500 a year, ten to a robot: the small frame that holds one digit's linear actuator and its knuckle.

Datum is the knuckle pin's centre; x points to the fingertip, y the way the digit bends, z across.

- Actuator case: x = −60 to −15, y = −11.5 to −1.5, z = ±6. Its edge at x = −15, y = −11.5 is hollowed out, 1.8 mm in radius about that corner. Two M2 threads in its back face at x = −52 and −24. Its rod runs at y = −6.5, with a head 3.8 thick.
- Hand: a groove 12.2 wide, floor at y = −15.5. The M2 screws come through it.
- First link: turns 0 to 80° on a 2.5 mm pin at the datum. Its cheeks stand 9.6 apart.
- Curling link: 4 mm thick, on a 2.5 mm pin at x = −3.9, y = 4.6.

The actuator pushes with 150 N, briefly 225 N, and the knuckle pin takes the reaction.

The frame is an L with two lugs: a floor behind the actuator, a wall before it, and the knuckle standing off the wall. One profile cut in 12 mm 7075 plate gives nearly all of it, which matters at 500 a year. Tumbling then takes off the burrs.

The floor fills the 4 mm between actuator and groove. The same M2 screws pass through hand and floor into the actuator, so no others are needed.

A 4.4 mm slot splits the knuckle into two lugs of 2.4 mm. The rod's head and the curling link pass between them with 0.2 mm or more a side, and the first link's cheeks run outside with 0.2 mm a side. The knuckle pin turns in its hole; the other pin is pressed in.

At 225 N the pin pulls 13.5 mm off the floor's middle, 3 N m. At the front screw hole, 9.6 × 4 mm of metal sees about 119 MPa from bending and 6 from the pull itself. The inner corner between floor and wall has a 1.6 mm radius, which the hollowed edge of the case clears.

The corner under the lugs, where they meet the wall's front, has a 1.6 mm radius too: a milling cutter can't leave it sharp, and nothing moves that close to it.

The part in OpenSCAD (millimetres):

```openscad
// Knuckle frame. Carries one actuator and the knuckle's two lugs.

$fn = 96;

PLAY = 0.03;  // added to the hole in which a pin turns
TIGHT = 0.02;  // of a press fit
CLEAR = 2.4;  // hole for an M2 screw
FINGER_HALF = 8;
LUG = [2.2, 4.6];
FINGER_PIN = 2.5;
CURL_LEVER = 6;
LEVER_ANGLE = 130;
ACTUATOR = [-60, -15];
ACTUATOR_Y = [-11.5, -1.5];
ACTUATOR_HALF = 6;
ACTUATOR_SCREWS = [-52, -24];
CARTRIDGE_FLOOR = 4;
KNUCKLE_FILLET = 1.6;
KNUCKLE_R = 3.2;
ANCHOR_R = 2.9;
TOP = 7.5;
FAR = 600;  // well beyond the part
eps = 0.01;

function polar(r, angle) = r * [cos(angle), sin(angle)];

ANCHOR_PIN = polar(CURL_LEVER, LEVER_ANGLE);
CARTRIDGE_BACK = ACTUATOR_Y[0] - CARTRIDGE_FLOOR;
ROD_Y = (ACTUATOR_Y[0] + ACTUATOR_Y[1]) / 2;

front = ACTUATOR[1];
under = [front + 4 + KNUCKLE_FILLET, -2.5 - KNUCKLE_FILLET];  // the cutter's centre under the lugs

// Direction from the knuckle's centre to where the lugs' lower edge touches its round
lower = atan2(-under[1], -under[0]) - acos(-(KNUCKLE_FILLET + KNUCKLE_R) / norm(under));

// Cartridge floor and front plate, with a fillet between them
module floor_and_plate() {
    fillet = [front - KNUCKLE_FILLET, ACTUATOR_Y[0] + KNUCKLE_FILLET];
    polygon(concat(
        [
            [ACTUATOR[0], CARTRIDGE_BACK],
            [front + 4, CARTRIDGE_BACK],
            [front + 4, TOP],
            [front, TOP]
        ],
        [for (i = [0:24]) fillet + polar(KNUCKLE_FILLET, -90 * i / 24)],
        [[ACTUATOR[0], ACTUATOR_Y[0]]]
    ));
}

module lug_profile() {
    hull() {
        circle(KNUCKLE_R);
        translate(ANCHOR_PIN) circle(ANCHOR_R);
        polygon([[front + 4, TOP], [front + 3, 0], [0, 0]]);
    }
    // root of the lugs, hollowed by the cutter's radius
    polygon(concat(
        [[front + 2, -6], [front + 4, -6]],
        [for (i = [0:24]) under + polar(KNUCKLE_FILLET, 180 + lower * i / 24)],
        [polar(KNUCKLE_R, lower), [0, 0], [front + 4, TOP]]
    ));
}

difference() {
    union() {
        linear_extrude(2 * ACTUATOR_HALF, center = true) floor_and_plate();
        linear_extrude(2 * LUG[1], center = true) lug_profile();
    }

    // slot between the lugs, through the front plate
    translate([front - eps, ROD_Y - 2.5, -LUG[0]])
        cube([FAR, FAR, 2 * LUG[0]]);

    // finger pin and anchor pin
    cylinder(d = FINGER_PIN + PLAY, h = 2 * FINGER_HALF, center = true);
    translate(ANCHOR_PIN)
        cylinder(d = FINGER_PIN - TIGHT, h = 2 * FINGER_HALF, center = true);

    // actuator screws
    for (x = ACTUATOR_SCREWS)
        translate([x, ACTUATOR_Y[0] + eps, 0])
            rotate([90, 0, 0])
                cylinder(d = CLEAR, h = CARTRIDGE_FLOOR + 2 * eps);
}
```
